In each pole of a breaker, one conductor leads from the supply terminal to the fixed contact. Datum: line end of the case, pole centre, back plate (y inward, z forward, mm).
- Terminal lug, 16 wide, stands on it at z 24, y 5.2–19.2; an M4 screw comes up through it at y 12.2. Case ledge below at z 22.
- Beyond y 20 there is room down to z 7; the way is 19.4 wide at its narrowest, except at a screen of the cover at y 19.7–22.1. The screen reaches down to z 21 and leaves the conductor a slot 12.8 wide, open below, with its top at z 24.3.
- Contact tip 5 x 7, underside at z 9, centred at y 41.3.
- The moving arm lies about 10 above and carries current from the tip toward larger y.
- Arc room: y 26.3–50.3. The arc should run toward smaller y.
- An M3 screw from behind at y 53.5 holds it.
- 15 A continuous, under 3.5 A/mm². In an 18 kA fault this conductor must help to throw the arm open.
- 180,000 a year.

To repel the arm, current under it has to flow the opposite way. A U-shaped slot does this in one flat sheet. Current passes the tip along two side limbs, turns at y 50.5 and comes back along a 7 wide tongue that carries the tip. The limbs attract the arm, but less, as they lie 7.6 to each side. The tongue's free end, at y 33, is the runner for the arc.

Copper 2 thick fits between floor and tip. The tongue has 14 mm² and the limbs 15.2 together, so 15 A is about 1.1 A/mm². A progressive die cuts and bends it, with silver plating for the joints. The slot is 2.2 wide, just over the sheet's thickness, so its punch is not too thin. 

A drawn collar 1.2 high gives the M3 screw 3.2 of thread without a nut, and it lies outside the arc room. The loop is 19 wide, which leaves 0.2 a side in the way.

CAD program (build123d, mm):

```python
"""Line strap."""

from itertools import pairwise
from math import radians, tan
from build123d import *

CUT = Mode.SUBTRACT
DRAFT = 0.6
LUG_Y = 12.2
FLOOR = 7
SHELF = 22
STRAP_W, STRAP_T, STRAP_END = 12, 2, 5.2
LINE_RISER, LINE_SCREW = 22.5, 53.5
LOOP_W, LOOP_Y, RUNNER_W, RUNNER_Y, LOOP_SLOT = 19, (27.5, 58), 7, (33, 50.5), 2.2
COLLAR_H = 1.2
TERMINAL = SHELF + STRAP_T
BEND_R = 1
BACK_SCREW = (3, 6, 5.6, 2.4)
LUG_SCREW = (4, 8, 8, 3.1)


def turned(point, angle):
    return point.rotate(Axis.Z, angle)


def cored(d, places, zs, mode=CUT, draft=DRAFT):
    """Round holes or bosses that narrow from the first level of zs to the second."""
    height = abs(zs[1] - zs[0])
    with Locations([(x, y, sum(zs) / 2) for x, y in places]):
        if draft:
            Cone(d / 2, d / 2 - height * tan(radians(draft)), height, rotation=(180 * (zs[1] < zs[0]), 0, 0), mode=mode)
        else:
            Cylinder(d / 2, height, mode=mode)


def rod(d, z0, z1, at=(0, 0), mode=Mode.ADD):
    cored(d, [at], (z0, z1), mode, 0)


def bent(plane, points, thickness, radius=BEND_R):
    """The section of a strip with square bends, from the corners of its middle line."""
    points = [Vector(point) for point in points]
    ways = [(b - a).normalized() * (thickness / 2) for a, b in pairwise(points)]
    mitres = [turned(way, 90) for way in (ways[0], *[a + b for a, b in pairwise(ways)], ways[-1])]
    with BuildSketch(plane) as section:
        Polygon(*[point + mitre * side for side in (-1, 1) for point, mitre in list(zip(points, mitres))[::-side]], align=None)
        for corner, (a, b) in zip(points[1:], pairwise(ways)):
            fillet(section.vertices().sort_by_distance(corner + b - a)[0], radius)
            fillet(section.vertices().sort_by_distance(corner + a - b)[0], radius + thickness)
    return section.sketch


def tapped_collar(plane, d, thickness, height=COLLAR_H):
    """A drawn and tapped collar that stands on the plane."""
    with Locations(plane):
        Cylinder((d + thickness) / 2, height, align=(Align.CENTER, Align.CENTER, Align.MIN))
        Cylinder(d / 2, 2 * (thickness + height), mode=CUT)


def cranked(width, thickness, ys, top, bottom):
    """A strip that steps down from one level to the other: ys are its start, its riser and its end."""
    start, riser, end = ys[0], ys[1] + thickness / 2, ys[2]
    high, low = top - thickness / 2, bottom + thickness / 2
    extrude(bent(Plane.YZ, [(start, high), (riser, high), (riser, low), (end, low)], thickness, thickness), width / 2, both=True)


# A slot turns the current back under the arm, which blows the arm open and drives the arc along the runner into the plates.
with BuildPart() as strap:
    cranked(STRAP_W, STRAP_T, (STRAP_END, LINE_RISER, LOOP_Y[0]), TERMINAL, FLOOR)
    fillet(strap.edges().filter_by(Axis.Z).group_by(Axis.Y)[0], 1)
    with BuildSketch(Plane.XY.offset(FLOOR)) as loop:
        with Locations((0, sum(LOOP_Y) / 2)):
            RectangleRounded(LOOP_W, LOOP_Y[1] - LOOP_Y[0], 2)
        with Locations((0, RUNNER_Y[1])):
            for gap, mode in ((LOOP_SLOT, CUT), (0, Mode.ADD)):
                Rectangle(RUNNER_W + 2 * gap, RUNNER_Y[1] - RUNNER_Y[0] + gap, align=(Align.CENTER, Align.MAX), mode=mode)
        fillet(loop.face().inner_wires()[0].vertices(), 1)
    extrude(amount=STRAP_T)
    rod(LUG_SCREW[0] + 0.5, SHELF, TERMINAL, (0, LUG_Y), CUT)
    tapped_collar(Plane((0, LINE_SCREW, FLOOR + STRAP_T)), BACK_SCREW[0], STRAP_T)

result = strap.part
```
